The steel ball nut of a linear axis, 35 mm long, sits deep in an aluminium carrier. This part passes the clamping force from a plate outside to the nut. Datum: the nut's end face, x outward.
- Carrier bore around it: 28.2 mm, up to x = 49.
- The nut's end face can be pressed only between 22 and 27 mm diameter; a wiper lies inside that, sunk 1 mm below the face.
- The plate has a seat 22 mm across and 2 deep, with its floor at x = 51.7.
- A 16 mm screw turns inside and must not touch.
- Clamp force 6.8 kN cold. It must stay above the 4.3 kN peak thrust when everything is 30 K warmer.
- An emergency stop at the end of travel adds up to 10.5 kN.
- Greasy, enclosed.
- 300 a year.

Heat decides this part. Warmed by 30 K, the carrier outgrows the steel nut by 35 × 11.5·10⁻⁶ × 30 = 0.012 mm, and the clamp must follow. The sleeve is aluminium so that it grows with the carrier, and slim so that it is springy.

Its shank is 21.9 mm outside and 18 inside, 122 mm². Under 6.8 kN it shortens by about 0.038 mm. Losing 0.012 of that leaves 4.6 kN, even counting no other spring in the joint, so the nut stays seated at 4.3 kN. A steel sleeve would shorten by only a third as much, and would grow less than the carrier.

The 6 mm head is 27.9 mm across: it covers the nut's usable ring and guides itself in the bore. The 18 mm bore clears the screw by 1 mm. An emergency stop brings the shank to 17.3 kN, or 142 MPa. Turned from bar, with both ends faced parallel, it presses evenly.

CAD program (FreeCAD, mm):

```python
"""Nut sleeve. Its head meets the nut on z = 0, and z runs outward, as the brief's x does."""

import FreeCAD as App
import Part
from FreeCAD import Vector

EDGE_BREAK = 0.3
NUT_L = 35
CARRIER_START = -72
CARRIER_BORE = 18
NUT_X = -5.5
NUT_ENTRY_L = NUT_X - NUT_L / 2 - CARRIER_START
NUT_PLATE_GAP = 0.7
SLEEVE_D = 21.9
SLEEVE_HEAD_D = 27.9
SLEEVE_HEAD_L = 6
SLEEVE_SEAT_L = 2
SLEEVE_L = NUT_ENTRY_L + NUT_PLATE_GAP + SLEEVE_SEAT_L


def rims(shape, d, z=None):
    """The round edges of diameter d: all, or those at height z."""
    circles = [e for e in shape.Edges if isinstance(e.Curve, Part.Circle)]
    return [e for e in circles if abs(2 * e.Curve.Radius - d) < 1e-4 and (z is None or abs(e.Curve.Center.z - z) < 1e-4)]


sleeve = Part.makeCylinder(SLEEVE_HEAD_D / 2, SLEEVE_HEAD_L)
sleeve = sleeve.fuse(Part.makeCylinder(SLEEVE_D / 2, SLEEVE_L)).removeSplitter()
sleeve = sleeve.makeChamfer(EDGE_BREAK, rims(sleeve, SLEEVE_HEAD_D) + rims(sleeve, SLEEVE_D, SLEEVE_L))
sleeve = sleeve.cut(Part.makeCylinder(CARRIER_BORE / 2, SLEEVE_L + 2, Vector(0, 0, -1)))

result = sleeve
Part.show(result)
```
